- Seals a 7 inch touch screen behind a steel panel, against workshop dust, and cushions its glass.
- Datum: middle of the screen module, which is 165 x 100 mm.
- The panel's opening is 157 x 88 mm with square corners, and its middle is 3 mm above the datum.
- Spacers hold the module 1 mm behind the panel. The part fills that gap all round, and must not show in the opening.
- Fingers press on the screen all day; the module must not rattle or creep.
- The powder-coated panel and the module are both slightly uneven.
- 600 a year.

A hard frame would leave gaps on an uneven panel and load the glass at a few points. I use soft foam, 1.5 mm thick when free. The 1 mm gap squeezes it by a third, which keeps it in contact everywhere without pressing hard on the screen.

The outside follows the module, 165 x 100, and the window follows the opening, shifted up by 3 mm, but is set back 1 mm a side, to 159 x 90. A window flush with the opening, 157 x 88, would show foam wherever the part is cut or laid slightly off, and its rounded corners would stand 0.2 mm into the opening's square ones. The border is therefore 3 mm at the sides, 2 at the top and 8 at the bottom. The top strip is the narrowest place and the one to watch when the part is laid down.

Adhesive on both faces keeps that thin frame in place during assembly and stops it creeping in use.

It is cut in one stroke with a steel-rule die, which is cheap enough for 600 a year. The corners have a 0.5 mm radius, as far as a bent rule will easily go.

The model, in build123d:

```python
"""Screen gasket. Drawn at its free thickness; the screen squeezes it by a third."""

from build123d import *

SCREEN_Y = 3
SCREEN_W = 157
SCREEN_D = 88
WINDOW_SETBACK = 1  # a side, behind the edge of the panel's opening, to keep the foam out of sight
MODULE_W = 165
MODULE_D = 100
GASKET_FREE = 1.5
GASKET_R = 0.5

with BuildPart() as gasket:
    with BuildSketch():
        RectangleRounded(MODULE_W, MODULE_D, GASKET_R)
        with Locations((0, SCREEN_Y)):
            RectangleRounded(SCREEN_W + 2 * WINDOW_SETBACK, SCREEN_D + 2 * WINDOW_SETBACK, GASKET_R, mode=Mode.SUBTRACT)
    extrude(amount=GASKET_FREE)

result = gasket.part
```
